Behind a row of batteries at up to 48 V nominal, a steel access panel comes within 8.5 mm of the live posts, and a dent or a loose lug could short them; this part goes on the panel's inside to prevent that. Measured from the bay's floor, the posts stand between 153 and 164 mm high and spread 187 mm either side of the middle, while the panel's vent slots, 5 mm high, are centred at 26 and 181 mm and must stay open. The batteries' faces are 4 mm from the panel, and the frame that the panel closes has an opening 472 mm wide. 300 are needed a year.

The shield has to insulate, give way when the panel is pressed, and fit in 4 mm. Rubber sheet of 4 mm does all three: it just fills the gap to the batteries' faces and leaves 4.5 mm in front of the posts. A rigid plastic plate could crack when the panel is knocked.

It is 450 mm wide, so it reaches 38 mm past the outermost posts, where cable lugs may stick out, and still enters the frame's opening with 11 mm to spare at each side. In height it runs from 118 to 174 mm above the floor. That covers the posts with room below for sagging lugs, and stops 4.5 mm short of the upper slots.

It is a plain rectangle with 4 mm corner radii, die-cut with a simple knife and glued to the panel, so no screw comes near the posts.

The part in CadQuery (millimetres):

```python
"""Terminal shield. x runs from the middle, y is the height above the ground, with the bay's floor at y = 282, and z runs from the panel toward the batteries."""

import cadquery as cq

SHIELD_W, SHIELD_Z, SHIELD_T = 450, (400, 456), 4

result = (
    cq.Workplane("XY", origin=(0, sum(SHIELD_Z) / 2, 0))
    .box(SHIELD_W, SHIELD_Z[1] - SHIELD_Z[0], SHIELD_T, centered=(True, True, False))
    .edges("|Z")
    .fillet(4)
)
```
